- Holds boards, batteries and cover on a small robot's deck. Indoors, warm; 20 a year.
- Datum: deck-top centre; y rearward, z up. Deck Ø97 × 5 mm, open ahead of y = −17 for |x| < 22, out to radius 42; for the motors at |x| 27.5–40.5, |y| < 27, out to radius 44, and inward to |x| = 19.2 at |y| < 13; and for a finger at |x| < 11.2, y = −11 to 9. Beside the finger's shaft two 8 mm cheeks hang below the deck and take the front screws.
- 2.9 × 13 tapping screws: down at (±15.2, 7.5), up at (±24.5, 20).
- Motors rise at |x| 21–40, |y| < 12.2: to z = 4.5 at |x| = 21, to z = 7 at |x| = 25, and to z = 12 only in a round dome of glue, radius 7.3 about |x| = 32.6, z = 4.5.
- Computer: 56 × 85 × 1.4 mm, leaning back 14°, back's lower edge at y = −9.5, z = 11. Holes x = ±24.5, 3.5 and 61.5 up. Header leads stand 1 mm out of its back at x = −26 to −23, 8 to 57 up. Behind the lower right hole: screw head, 5 × 2.1 mm. A side plug is pushed and pulled along x.
- Memory card, 11 mm wide, projects 2.5 mm below; a finger slides it down.
- Power bank: Ø21 × 91, foot (8, 27.5, 1.6), leaning forward 3°.
- Battery: 17.5 × 26.5 × 46.2, centre (−12.45, 17.5), foot z = 6.4; lifts out.
- Cup: slit, springy mouth, inside radius 43.7 at z = 3, 43.1 at z = 9; pulls off by hand.

Everything here stands on one deck, so I make one PETG print that stands on its 2 mm foot. The two posts lean forward less than 15° to meet the computer's back, which prints without support.

The computer's lower edge stands in a 1.8 mm slot for its 1.4 mm board, and its upper holes screw to the posts. Plug forces would twist the posts, so a fork with a 5.4 mm slot takes the lower screw's head and passes them into the ledge. The ledge is cut away behind the board for the card and a finger.

The power bank stands in a pocket 15 mm high with 0.4 mm of radial play. The pocket's front runs on to 42 mm above the bank's foot as a spine, against which a tie can draw it. The battery's bay has 0.3 mm of play a side and uses the left post as one wall.

Four guides, each 5 mm wide, stand 0.8 mm proud of the cup's inside, so its slit mouth springs over them and clamps. Their tips draw in to a radius of 40.7 mm to lead the cup on.

The model, in CadQuery:

```python
"""Holder. Foot, ledge and posts for the computer, pockets for both batteries, guides for the cup. It stands on z = 0."""

import math
import cadquery as cq

SIDES = (-1, 1)
EDGE = 0.5  # chamfer of bed edges and lead-ins
M3_HOLE = 3.4
M25_HOLE = 2.9
MOTOR_X = 19.2  # inner face of each gearbox
DECK_D = 97
DECK_Z = 79
BRIDGE_X = 27.5  # half width of the deck between its two openings
NOTCH_Y = 13  # half length of the motor's passage
FRONT_X, FRONT_R = 22, 42  # opening between the deck's rim and the block that carries the boards
FACE_Y = -17
CARD_WAY_Y, CARD_WAY_L = 9, 30  # rear end and half length of the cut for the shaft where a finger reaches up to the memory card, whose push-push slot lets it out
CARD_PLAY = 0.3  # of the groove that leads the card
CHEEK_T = 8
CHEEK_X = MOTOR_X - CHEEK_T
LEAN = 14  # the boards lean back
PI_Y, PI_Z = -9.5, 90  # lower edge of its back
PI_T = 1.4
HOLE_X = 24.5
HOLE_LOW = 3.5
HOLE_HIGH = 61.5
CARD_SIZE, CARD_OUT, CARD_BEHIND = (11, 15, 0.8), 2.5, 0.3  # microSD
BANK_D, BANK_L = 21, 91
BANK_X, BANK_Y, BANK_Z, BANK_LEAN = 8, 27.5, 1.6, 3  # its foot above the deck; it leans with the cup's rear wall
BLOCK_SIZE = (26.5, 17.5, 46.2)
FOOT_T, FOOT_NOTCH_X, STEP_H = 2, 20.5, 4
LEDGE_BACK, LEDGE_H = 0.5, 15
LIP_H, SLOT_PLAY = 1, 0.4
FORK_W, FORK_T, FORK_TOP = 10, 5, 5  # a fork round the lower standoff's screw head takes the power plug's push and pull
FORK_KNEE, FORK_SLOPE = 2, 40  # its underside rises over the right motor
FORK_SLOT, FORK_DEPTH = 5.4, 2.4  # for the head of an ISO 7045 M2.5
POST_X, POST_T, POST_FOOT, POST_KNEE = 21.5, 10.5, 27, 9  # two posts behind the computer
PAD_LOW, PAD_HIGH = 59, 65
POCKET_PLAY, POCKET_WALL, POCKET_H = 0.4, 2.2, 15  # the power bank's pocket
SPINE_BACK, SPINE_H = 8, 42  # the pocket's front runs on upward, between power bank and computer
BAY_Y, BAY_Z, BAY_PLAY, BAY_R = 17.5, 6.4, 0.3, 3  # the motor battery stands between the left post and the power bank
BAY_X = BLOCK_SIZE[1] / 2 + BAY_PLAY - POST_X
BAY_WINDOW = 9  # where bay and pocket run together
FRONT_SCREWS = [(s * (MOTOR_X - CHEEK_T / 2), 7.5) for s in SIDES]  # from above into the cheeks
REAR_SCREWS = [(s * (POST_X + BRIDGE_X) / 2, 20) for s in SIDES]  # from below into the posts
PILOT_D, PILOT_DEPTH = 2.4, 12.5
GUIDE_W, GUIDE_TIP, GUIDE_TIP_T = 5, 40.7, 1.2  # four tapered guides centre the cup from 4 aside
GUIDE_GRIP = 0.8  # they spread its slit, springy mouth this far, so that it clamps them and pulls off by hand
FRONT_GUIDE_ANGLE, FRONT_GUIDE_H, GUIDE_SEAT = -53, 6, 3
REAR_GUIDE_ANGLE, REAR_GUIDE_H, REAR_GUIDE_FOOT, REAR_GUIDE_SEAT = 45, 16, 34, 9
CUP_WALL = 0.4
CUP_H = 160
CUP_RIM_D, BEAD_R = 96, 2.1
CUP_INSIDE = [
    (CUP_RIM_D / 2 - 2 * BEAD_R, BEAD_R),
    (42.3, 16), (41.2, 18), (38.7, 44), (37.5, 47),  # two shoulders near the mouth
    (32.6, 131.5), (31.4, 134), (30.8, 147.5),  # shoulder and stacking step
    (29.1, 149), (30, CUP_H - CUP_WALL),  # the top band has a back taper
    (24.5, CUP_H - CUP_WALL), (21.5, 156), (17, 156), (15.5, 156.7), (0, 156.7)]  # standing ring and sunk, stepped bottom
STACK_ON_DECK = cq.Plane(
    origin=(0, PI_Y, PI_Z - DECK_Z),
    xDir=(1, 0, 0),
    normal=(0, -math.cos(math.radians(LEAN)), math.sin(math.radians(LEAN))),
)
BANK_ON_DECK = cq.Location((BANK_X, BANK_Y, BANK_Z), (1, 0, 0), BANK_LEAN)


def cup_radius(z):
    """Inside the cup, between its bead and its first shoulder."""
    (r0, z0), (r1, z1) = CUP_INSIDE[:2]
    return r0 + (r1 - r0) * (z - z0) / (z1 - z0)


def guide_pair(points, angle):
    """Upright guides on the right and on the left; the profile's x points outward from the cup's axis."""
    guide = cq.Workplane("XZ").polyline(points).close().extrude(GUIDE_W / 2, both=True)
    return [guide.rotate((0, 0, 0), (0, 0, 1), a) for a in (angle, 180 - angle)]


def card_way():
    """The shaft between the cheeks, measured from the deck's top. A fingertip slides the memory card along the groove in its sloping front."""
    shaft = (
        cq.Workplane(STACK_ON_DECK)
        .workplane(offset=-CARD_BEHIND - CARD_SIZE[2])
        .rect(2 * CHEEK_X, 2 * CARD_WAY_L)
        .extrude(-CARD_WAY_L)
    )
    groove = (
        cq.Workplane(STACK_ON_DECK)
        .rect(CARD_SIZE[0] + 2 * CARD_PLAY, 2 * CARD_WAY_L)
        .extrude(-CARD_WAY_L)
    )
    size = 4 * CARD_WAY_L
    front = cq.Workplane(origin=(0, CARD_WAY_Y - size / 2, 0)).box(size, size, size)
    return shaft.union(groove).intersect(front)


side_view = lambda y, z: STACK_ON_DECK.toWorldCoords((0, y, z)).toTuple()[1:]
seat = lambda z: (cup_radius(z) + GUIDE_GRIP, z)
foot_r, guide_back = seat(GUIDE_SEAT)[0], GUIDE_TIP - GUIDE_TIP_T
bore, pocket = BANK_D / 2 + POCKET_PLAY, BANK_ON_DECK * cq.Location((0, POCKET_PLAY, 0))  # the power bank lies against its front
spine_back = lambda z: BANK_Y + POCKET_PLAY - SPINE_BACK - (z - BANK_Z) * math.tan(math.radians(BANK_LEAN))
bay_w, bay_l = BLOCK_SIZE[1] + 2 * BAY_PLAY, BLOCK_SIZE[0] + 2 * BAY_PLAY
bay_front, bay_rear = (BAY_Y + s * bay_l / 2 for s in SIDES)

# the power bank's leaning pocket, whose front runs on as the spine
tube = (
    cq.Workplane(origin=(0, 0, -POCKET_H))
    .circle(bore + POCKET_WALL)
    .extrude(SPINE_H + POCKET_H)
)
holder = (
    cq.Workplane(obj=tube.val().moved(pocket))
    .intersect(cq.Workplane().box(DECK_D, DECK_D, BANK_L, centered=(True, True, False)))
    .cut(
        cq.Workplane("YZ")
        .polyline([(spine_back(POCKET_H), POCKET_H), (DECK_D, POCKET_H), (DECK_D, BANK_L), (spine_back(BANK_L), BANK_L)])
        .close()
        .extrude(BRIDGE_X, both=True)
    )
)

# foot
foot = (
    cq.Workplane()
    .circle(guide_back + EDGE)
    .extrude(FOOT_T)
    .intersect(cq.Workplane().box(2 * BRIDGE_X, DECK_D, FOOT_T, centered=(True, True, False)))
    .cut(
        cq.Workplane()
        .pushPoints([(s * BRIDGE_X, 0) for s in SIDES])
        .rect(2 * (BRIDGE_X - FOOT_NOTCH_X), 2 * NOTCH_Y)
        .extrude(FOOT_T)
        .edges("|Z")
        .fillet(1)
    )
    .cut(
        cq.Workplane(origin=(0, FACE_Y - FRONT_R, 0))
        .box(2 * FRONT_X, FRONT_R, FOOT_T, centered=(True, False, False))
    )
)
holder = holder.union(foot)

# the motor battery's bay
walls = (
    cq.Workplane(origin=(BAY_X, LEDGE_BACK, 0))
    .box(bay_w + 2 * POCKET_WALL, bay_rear + POCKET_WALL - LEDGE_BACK, POCKET_H, centered=(True, False, False))
    .edges("<X and >Y")
    .fillet(BAY_R)
    .cut(  # the left motor rises here
        cq.Workplane(origin=(-FOOT_NOTCH_X - BRIDGE_X, -NOTCH_Y, 0))
        .box(BRIDGE_X, 2 * NOTCH_Y, POCKET_H, centered=False)
    )
)
holder = (
    holder.union(walls)
    .cut(cq.Workplane(origin=(BAY_X, BAY_Y, BAY_Z)).box(bay_w, bay_l, POCKET_H, centered=(True, True, False)))
    .cut(
        cq.Workplane(origin=(BAY_X, BAY_Y, POCKET_H - EDGE))
        .rect(bay_w, bay_l)
        .workplane(offset=EDGE)
        .rect(bay_w + 2 * EDGE, bay_l + 2 * EDGE)
        .loft(ruled=True)
    )
    .cut(  # the front screw's head lies well below its floor
        cq.Workplane(origin=(BAY_X, bay_front, FOOT_T))
        .box(bay_w, NOTCH_Y - bay_front, BAY_Z, centered=(True, False, False))
    )
    .cut(
        cq.Workplane(origin=(BAY_X, bay_rear - BAY_WINDOW, BAY_Z))
        .box(BANK_X - BAY_X, BAY_WINDOW, POCKET_H, centered=False)
    )
)

# the power bank's bore
bank = (
    cq.Workplane("XZ")
    .polyline([(0, 0), (bore, 0), (bore, SPINE_H - EDGE), (bore + EDGE, SPINE_H), (bore + EDGE, BANK_L), (0, BANK_L)])
    .close()
    .revolve(360, (0, 0, 0), (0, 1, 0))
)
holder = holder.cut(cq.Workplane(obj=bank.val().moved(pocket)))

# ledge: the computer's lower edge stands in its slot
slot = PI_T + SLOT_PLAY
holder = (
    holder.union(
        cq.Workplane(origin=(0, FACE_Y, 0))
        .box(2 * FOOT_NOTCH_X, LEDGE_BACK - FACE_Y, LEDGE_H, centered=(True, False, False))
    )
    .union(  # guard in front of the left motor
        cq.Workplane(origin=(-BRIDGE_X, FACE_Y, 0))
        .box(BRIDGE_X, -NOTCH_Y - FACE_Y, LEDGE_H, centered=False)
    )
    .union(  # low step in front of the right motor
        cq.Workplane(origin=(0, FACE_Y, 0))
        .box(BRIDGE_X, -NOTCH_Y - FACE_Y, STEP_H, centered=False)
    )
    .cut(
        cq.Workplane("YZ")
        .polyline([
            side_view(0, 0), side_view(LEDGE_H, 0), side_view(LEDGE_H, LEDGE_H), side_view(LIP_H, LEDGE_H),
            side_view(LIP_H, slot + EDGE), side_view(LIP_H - EDGE, slot), side_view(0, slot)])
        .close()
        .extrude(BRIDGE_X, both=True)
    )
    .cut(card_way())
    .cut(  # the memory card passes over the front wall as the computer goes in
        cq.Workplane(STACK_ON_DECK)
        .workplane(offset=-CARD_OUT)
        .center(0, EDGE - CARD_OUT + LEDGE_H / 2)
        .rect(2 * CHEEK_X, LEDGE_H)
        .extrude(LEDGE_H)
    )
    .cut(  # the groove ends below the seated card
        cq.Workplane(STACK_ON_DECK)
        .rect(2 * CHEEK_X, 2 * (CARD_OUT + EDGE))
        .extrude(-CARD_OUT)
    )
)

# fork: it holds the computer's lower edge sideways
inner, outer = (HOLE_X + s * FORK_W / 2 for s in SIDES)
fork_foot = FORK_KNEE - FORK_W * math.tan(math.radians(FORK_SLOPE))
holder = (
    holder.union(
        cq.Workplane(STACK_ON_DECK)
        .polyline([(inner, fork_foot), (outer, FORK_KNEE), (outer, FORK_TOP), (inner, FORK_TOP)])
        .close()
        .extrude(-FORK_T)
    )
    .cut(
        cq.Workplane(STACK_ON_DECK)
        .center(HOLE_X, HOLE_LOW + FORK_SLOT / 2)
        .slot2D(2 * FORK_SLOT, FORK_SLOT, 90)
        .extrude(-FORK_DEPTH)
    )
    .cut(  # lead-in
        cq.Workplane(STACK_ON_DECK)
        .center(HOLE_X, FORK_TOP)
        .polygon(4, FORK_SLOT + 2 * EDGE)
        .extrude(-FORK_DEPTH)
    )
)

# posts: their pads carry the computer's upper holes
for x in (POST_X, -BRIDGE_X):
    holder = holder.union(
        cq.Workplane("YZ", origin=(x, 0, 0))
        .polyline([
            (NOTCH_Y, 0), (POST_FOOT, 0), (POST_FOOT, POST_KNEE), side_view(PAD_LOW - 2, -POST_T), side_view(PAD_HIGH, -POST_T),
            side_view(PAD_HIGH, 0), side_view(PAD_LOW, 0), side_view(PAD_LOW - 1.4, -2), (NOTCH_Y, POST_KNEE)])
        .close()
        .extrude(BRIDGE_X - POST_X)
    )
holder = holder.cut(
    cq.Workplane(STACK_ON_DECK)
    .pushPoints([(s * HOLE_X, HOLE_HIGH) for s in SIDES])
    .circle(M25_HOLE / 2)
    .extrude(-POST_T)
)

# guides
front_guide = [(guide_back, 0), (foot_r, 0), seat(GUIDE_SEAT), (GUIDE_TIP, FRONT_GUIDE_H), (guide_back, FRONT_GUIDE_H)]
rear_guide = [
    (REAR_GUIDE_FOOT, 0), (foot_r, 0), seat(GUIDE_SEAT), seat(REAR_GUIDE_SEAT),
    (GUIDE_TIP, REAR_GUIDE_H), (guide_back, REAR_GUIDE_H), (REAR_GUIDE_FOOT, FOOT_T)]
for guide in guide_pair(front_guide, FRONT_GUIDE_ANGLE) + guide_pair(rear_guide, REAR_GUIDE_ANGLE):
    holder = holder.union(guide)

holder = holder.cut(cq.Workplane().pushPoints(FRONT_SCREWS).circle(M3_HOLE / 2).extrude(FOOT_T))
pilot = (
    cq.Workplane("XZ")
    .polyline([(0, 0), (PILOT_D / 2 + EDGE, 0), (PILOT_D / 2, EDGE), (PILOT_D / 2, PILOT_DEPTH), (0, PILOT_DEPTH)])
    .close()
    .revolve(360, (0, 0, 0), (0, 1, 0))
)
for x, y in REAR_SCREWS:
    holder = holder.cut(pilot.translate((x, y, 0)))

result = holder
```
